Air lifts this bolt 6 mm to lock a turning disc and pulls it down to free it, 1,200 of them a year. Heights are above the housing's underside: 12 mm guides at 21.7 to 27.5 and 47 to 54 mm, a 25 mm cylinder between them with 2.5 mm air holes centred at 28.6 mm and at 44.5 or 44.8 mm that no seal may pass, and in the disc a hole from 58 mm up that narrows 8 degrees a side, from 11.9 to 11 mm. A yoke 5 mm thick with an 8.5 mm hole moves with the bolt, its top at 21 mm when locked. The seat's side load is 1,887 N, or 3,920 N if the other bolt doesn't share it; supply is 4 to 7 bar, and locking must leave no play even after wear.

To lock without play the bolt must stop on its taper and nowhere else. Its upper boss therefore ends 0.7 mm short of the upper guide, which is the reserve for wear. Downward, the lower boss lands on the cylinder's floor after 6 mm.

Alone, the bolt takes 3,920 N some 5.6 mm above its guide. On 11.98 mm diameter that is 130 MPa in bending. Strength is easy; wear decides, so I turn it from 16MnCr5, case-harden it and grind the stem and taper.

The piston is 24.4 mm across with two grooves for lip seals, one facing each way. While the taper is new, the grooves travel between 30.0 and 42.4 mm; with the wear reserve used up they reach 43.1 mm. The air holes leave 29.85 to 43.25 mm free, so the grooves keep 0.15 mm clear at each end. That sets the piston's underside at 34.8 mm when locked. Only 0.4 mm higher, the grooves would clear the holes while the taper is new, but end up at 43.5 mm, 0.25 mm past the lower edge of the hole at 44.5 mm, with the upper seal running onto it. At 4 bar the piston pushes with 151 N, at 7 bar with 264 N.

The nose ends in a 9 mm tip, so it finds a hole that is slightly off. Below the shoulder an 8 mm tail passes through the yoke, with a groove for a clip.

The model, in build123d:

```python
"""Lock bolt. The shoulder that lies on the yoke is at z = 0, 21 mm above the housing's underside when locked."""

from math import radians, tan
from build123d import *

EDGE = 0.5
LOCK_STROKE = 6
BOLT_D = 11.97
BOLT_HEAD_D = 11.98
CYLINDER_FLOOR = 27.5
PISTON_Z, PISTON_L, PISTON_D, PISTON_BOSS_D = 34.8, 8.8, 24.4, 19  # the grooves clear the air holes, even with WEAR_TRAVEL used up
PISTON_GROOVE_D, GROOVE_W, PISTON_LAND = 19, 2.7, 1.2
TAPER_D = 11.9
TAPER_ANGLE = 8
WEAR_TRAVEL = 0.7
NOSE_TOP, NOSE_LEAD, NOSE_TIP_D = 62, 1.2, 9
TAIL_D, TAIL_L, TAIL_GROOVE = 8, 8, (6, 0.75)  # DIN 6799, 6
CAP_Z = 47
YOKE_TOP = 21
YOKE_T = 5
YOKE_FLOAT = 0.2
TOP = 79
PLATE_T = 15
INDEX_T = 6
INDEX_Z = TOP - PLATE_T - INDEX_T


def taper_d(height):
    """Diameter of the lock's taper at a height above the index plate's underside."""
    return TAPER_D - 2 * height * tan(radians(TAPER_ANGLE))


def taper_height(diameter):
    return (TAPER_D - diameter) / 2 / tan(radians(TAPER_ANGLE))


def section(profile):
    """Half section of a round piece from (diameter, z) corners."""
    with BuildSketch(Plane.XZ) as half:
        with BuildLine():
            Polyline([(d / 2, z) for d, z in profile], close=True)
        make_face()
    return half.sketch


def band(inner, outer, z, width):
    return [(inner, z), (outer, z), (outer, z + width), (inner, z + width)]


def turned(profile, *grooves):
    with BuildPart() as piece:
        revolve(section(profile), Axis.Z)
        for groove in grooves:
            revolve(section(groove), Axis.Z, mode=Mode.SUBTRACT)
    return piece.part


CLIP_Z = -YOKE_T - YOKE_FLOAT
BOSS_LOW, BOSS_HIGH, NOSE = (z - YOKE_TOP for z in (CYLINDER_FLOOR + LOCK_STROKE, CAP_Z - WEAR_TRAVEL, NOSE_TOP))
PISTON_LOW, PISTON_HIGH = PISTON_Z - YOKE_TOP, PISTON_Z + PISTON_L - YOKE_TOP
BOLT_TAIL = [(TAIL_D - 0.6, -TAIL_L), (TAIL_D, 0.3 - TAIL_L), (TAIL_D, 0), (BOLT_D - 2 * EDGE, 0), (BOLT_D, EDGE), (BOLT_D, BOSS_LOW),
             (PISTON_BOSS_D, BOSS_LOW), (PISTON_BOSS_D, PISTON_LOW), (PISTON_D, PISTON_LOW)]
BOLT_TAPER = [(taper_d(NOSE_TOP - NOSE_LEAD - INDEX_Z), NOSE - NOSE_LEAD), (BOLT_HEAD_D, INDEX_Z - YOKE_TOP + taper_height(BOLT_HEAD_D))]
BOLT_NOSE = [(NOSE_TIP_D, NOSE), *BOLT_TAPER, (BOLT_HEAD_D, BOSS_HIGH), (PISTON_BOSS_D, BOSS_HIGH), (PISTON_BOSS_D, PISTON_HIGH), (PISTON_D, PISTON_HIGH)]
PISTON_SEALS_AT = (PISTON_LOW + PISTON_LAND, PISTON_HIGH - PISTON_LAND - GROOVE_W)
PISTON_GROOVES = [band(PISTON_GROOVE_D, PISTON_D, z, GROOVE_W) for z in PISTON_SEALS_AT]
BOLT_CLIP_GROOVE = band(TAIL_GROOVE[0], TAIL_D, CLIP_Z - TAIL_GROOVE[1], TAIL_GROOVE[1])

result = turned([(0, -TAIL_L), *BOLT_TAIL, *BOLT_NOSE[::-1], (0, NOSE)], *PISTON_GROOVES, BOLT_CLIP_GROOVE)
```
